Needed 600 times a year, this part closes one end of a cutting-table frame, 609.6 mm wide and 152.4 mm deep, and is where one of two people grips the 25 kg frame to lift it. Measured from mid-width and the bottom edge, it receives 31.75 x 4 mm tabs from side rails centred at y ±302.8 (z 31.75 and 120.65), from long ribs at y ±103.6 (z 38.1 and 88.9), and from corner plates lying along the bottom at y ±152.4 and ±254; the rails' top outer bends have an 8 mm radius, and their 4 mm lips butt against its inner face from y ±266.7 to ±270.7, from z 114.3 up. It also takes 16 mm fixture bolts on a 50.8 mm grid, four columns inward from y ±279.4 and rows at z 25.4, 76.2 and 127, and when the table hangs by one side it must pass 145 N m and 470 N across its width.

Every neighbour arrives square to this plate, so a flat blank is enough: 4 mm S235, laser cut and deburred, with no bend.

The rails sit at the very edges, so their tabs enter open notches; the long ribs' tabs enter closed slots. All have 0.4 mm play and round reliefs at the ends, without which a square tab would ride on the corner radius. The top corners follow the rails' 8 mm bends, so nothing stands proud.

A 152.4 x 101.6 mm window with 12.7 mm corners is the hand hold. It leaves 25.4 mm bars above and below. Taking the full shear there, 235 x 76.2 / 430 mm³ plus 145,000 / 127 / 102 mm² gives about 53 MPa, well under the 235 MPa yield.

The 24 fixture holes are 16.1 mm. Two of them can't take a bolt as bought: at y ±279.4, z 127 the rail's lip stands 8.7 mm from the hole's centre, and a 24 mm bolt head or nut needs 12 mm, so it would be 3.3 mm short of room. Pins would not clamp, and the grid fixes the holes, so the bolts give way: for these two the drawing calls for M16 hexagon bolts with one flat of the head ground back 4 mm, level with the shank. Put in from inside with that flat toward the lip, the head needs 8 mm and clears by 0.7 mm; the nut goes outside. The other 22 take bolts as bought.

The part in CadQuery (millimetres):

```python
"""End plate. Closes an end of the frame over the tabs of rails, long ribs and corner plates."""

import cadquery as cq

IN = 25.4
WIDTH = 24 * IN
HEIGHT = 6 * IN
T = 4
BAY = 8 * IN                        # a corner bay, over its walls and ribs
LONG_RIB_Y = (WIDTH + T) / 2 - BAY
LONG_RIB_YS = (-LONG_RIB_Y, LONG_RIB_Y)
WALL_Y = (WIDTH - T) / 2
BORDER, WINDOW_R = 1 * IN, 0.5 * IN                     # metal left round a window; its corners
HOLE_D, GRID = 16.1, 2 * IN         # the middle of 16 +0.2
COLUMNS, ROWS = 4, 3
BEND_R = T
TAB, RELIEF_D = 1.25 * IN, 4
PLAY = 0.4                          # in a slot: for sheet 0.3 over size and 0.1 of the cut
MOUTH_R = 2                         # corners of the end plates' notches for the rails
RAIL_TAB_ZS = (1.25 * IN, 4.75 * IN)
LONG_TAB_ZS = (1.5 * IN, 3.5 * IN)
BAY_Y = (WIDTH - BAY) / 2
PLATE_TABS = (-GRID, GRID)


def cut_slots(plate, places, rotation=90):
    """Slots for tabs, relieved across both ends so that a square tab seats."""
    reliefs = (
        cq.Workplane("YZ")
        .rarray(TAB + PLAY - RELIEF_D, 1, 2, 1)
        .slot2D(T + PLAY + RELIEF_D, RELIEF_D, 90)
        .extrude(T, both=True)
    )
    slot = (
        cq.Workplane("YZ")
        .rect(TAB + PLAY, T + PLAY)
        .extrude(T, both=True)
        .union(reliefs)
        .rotate((0, 0, 0), (1, 0, 0), rotation)
    )
    for y, z in places:
        plate = plate.cut(slot.translate((0, y, z)))
    return plate


def cut_plate_notches(plate, bay):
    """Notches in a bottom edge, one sheet deep, for the tabs of two corner plates."""
    places = [(side * bay + tab, (T - PLAY) / 2) for side in (-1, 1) for tab in PLATE_TABS]
    return cut_slots(plate, places, rotation=0)


def cut_windows(plate, plates, height):
    """A window between each two neighbouring plates."""
    for left, right in zip(plates, plates[1:]):
        window = (
            cq.Workplane("YZ", origin=(0, (left + right) / 2, height / 2))
            .rect(right - left - T - 2 * BORDER, height - 2 * BORDER)
            .extrude(T, both=True)
            .edges("|X")
            .fillet(WINDOW_R)
        )
        plate = plate.cut(window)
    return plate


def cut_hole_grids(plate, length):
    """The fixture holes at both ends of a wall."""
    for side in (-1, 1):
        holes = (
            cq.Workplane("YZ", origin=(0, side * (length - COLUMNS * GRID) / 2, HEIGHT / 2))
            .rarray(GRID, GRID, COLUMNS, ROWS)
            .circle(HOLE_D / 2)
            .extrude(T, both=True)
        )
        plate = plate.cut(holes)
    return plate


plate = cq.Workplane("YZ", origin=(0, 0, HEIGHT / 2)).rect(WIDTH, HEIGHT).extrude(T / 2, both=True)
plate = cut_slots(plate, [(y, z) for y in (-WALL_Y, WALL_Y) for z in RAIL_TAB_ZS])
plate = plate.edges("|X and (<Y or >Y) and (not (<Z or >Z))").fillet(MOUTH_R)
plate = plate.edges("|X and >Z").fillet(BEND_R + T)     # follows the rails' bends
plate = cut_windows(plate, LONG_RIB_YS, HEIGHT)
# The outermost top hole at each end takes an M16 hexagon bolt from inside, with one flat of its head
# ground back 4, level with the shank, and turned toward the rail's lip
plate = cut_hole_grids(plate, WIDTH)
plate = cut_slots(plate, [(y, z) for y in LONG_RIB_YS for z in LONG_TAB_ZS])
plate = cut_plate_notches(plate, BAY_Y)

result = plate
```
